Keep dust and oily dirt out of a telescopic arm's outer guide: that is this part's whole job. It sits in the collar at the tube's mouth, in a groove 2 mm wide and 38 mm in diameter that starts 1 mm in from the end face. The opening in front of the groove is 36 mm. A ground carbon tube of 32 mm diameter, give or take 0.1 mm, slides through for 320 mm at hand speed, up to 1 m/s. The wiper must be replaceable with simple hand tools while that tube stays in its guides with its rear end free. It carries no stop load. Production needs 150 a year.

The wiper has to press lightly, follow a tube that moves sideways in its guides, and squeeze past an opening smaller than its groove. Felt does all three and holds dust in its fibres. A moulded lip seal made to this 2 mm groove would need its own tool for 150 pieces a year.

The ring is laser-cut from 2 mm felt, so the sheet's thickness fills the groove. Its 38 mm outside reaches the groove's floor. That is 1 mm all round beyond the 36 mm opening, which keeps the ring in, yet the felt can be pressed through or picked out.

The bore is 31.2 mm. This gives 0.4 mm of grip all round on a 32 mm tube and still 0.35 mm on the smallest one. The plain ring has no split for dirt to pass, so it goes on over the tube's free rear end.

CAD program (build123d, mm):

```python
"""Outer wiper."""

from build123d import *

OUTER_D = 38
MIDDLE_D = 32
INNER_D = 25
TUBE_GAP = 1.5  # all round, between a tube and the next
END_STEP = 1
MOUTH_COLLARS = {  # by the tube that slides in it: outside, the end that it is bonded on, lap, groove as deep as DIN 472
    INNER_D: (MIDDLE_D, MIDDLE_D - 2 * END_STEP, 30, 0.7),
    MIDDLE_D: (41, OUTER_D, 13, 1),
}
SEAT_STEP = 0.5
WIPER_T = 2
WIPER_GRIP = 0.8


def washer(inside, outside, t):
    with BuildPart() as ring:
        with BuildSketch():
            Circle(outside / 2)
            Circle(inside / 2, mode=Mode.SUBTRACT)
        extrude(amount=t)
    return ring.part


def mouth_sizes(d):
    """Bore of the tube that slides on one of diameter d, and bore and grooves of that tube's collar."""
    inside = d + 2 * TUBE_GAP
    return inside, inside + 2 * SEAT_STEP, inside + 2 * (SEAT_STEP + MOUTH_COLLARS[d][3])


d = MIDDLE_D

result = washer(d - WIPER_GRIP, mouth_sizes(d)[2], WIPER_T)
```
